Job: give a scanner's canopy a flat seat under a round boom.

The boom is a steel tube of 48 mm that runs straight for its last 150 mm, rising 6 degrees; its open end gets a push-in plug. Measure from that end and from the tube's centreline. The canopy is 4 mm sheet, 270 mm wide, and its top lies flat against your part. The scanner hangs below it on the centreline and is 144 mm wide. It is fitted to the canopy first, and the fitter then raises both and fastens them from below, standing on a ladder, with no hand free above. Together they weigh about 4 kg. Keep the load within the last 100 mm of the tube. Quantity: 10 a year.

With no hand free above the canopy there can be no loose nuts, so the seat itself carries the threads. It is a 12 mm S235 plate, laser-cut, 206 x 80 mm with 8 mm corners, welded along the underside of the boom and painted with it.

Two M6 holes are tapped through it, 180 mm apart. That puts each screw 18 mm outside the scanner's flank, so a long key passes straight up beside it. The M6 x 12 screws go through the 4 mm canopy and hold on 8 mm of thread. Beyond each hole centre the plate has 13 mm of edge.

It lies from 5 to 85 mm behind the tube's end, with the screws at 45 mm, in the middle of the plate. The 5 mm leaves the end free for its plug. Two screws are enough: 4 kg is 39 N, about 20 N each.

The model, in CadQuery:

```python
"""Boom pad, drawn where it sits on the machine: the tube's centreline runs along z at x = 1550, y = 2945, and the tube ends at z = 520. The canopy lies on the -y side."""

import cadquery as cq

PLATE = 12
BOOM_X = 1550
BOOM_TOP = 2945
BOOM_TIP = 520
BOOM_D = 48

CANOPY_V = BOOM_TOP - BOOM_D / 2 - PLATE

pad = (
    cq.Workplane("XZ", origin=(BOOM_X, CANOPY_V, BOOM_TIP - 45))
    .rect(206, 80)
    .extrude(-PLATE)
    .edges("|Y")
    .fillet(8)
    .faces("<Y")
    .workplane(centerOption="CenterOfBoundBox")
    .rarray(180, 1, 2, 1)
    .hole(6)
)

result = pad
```
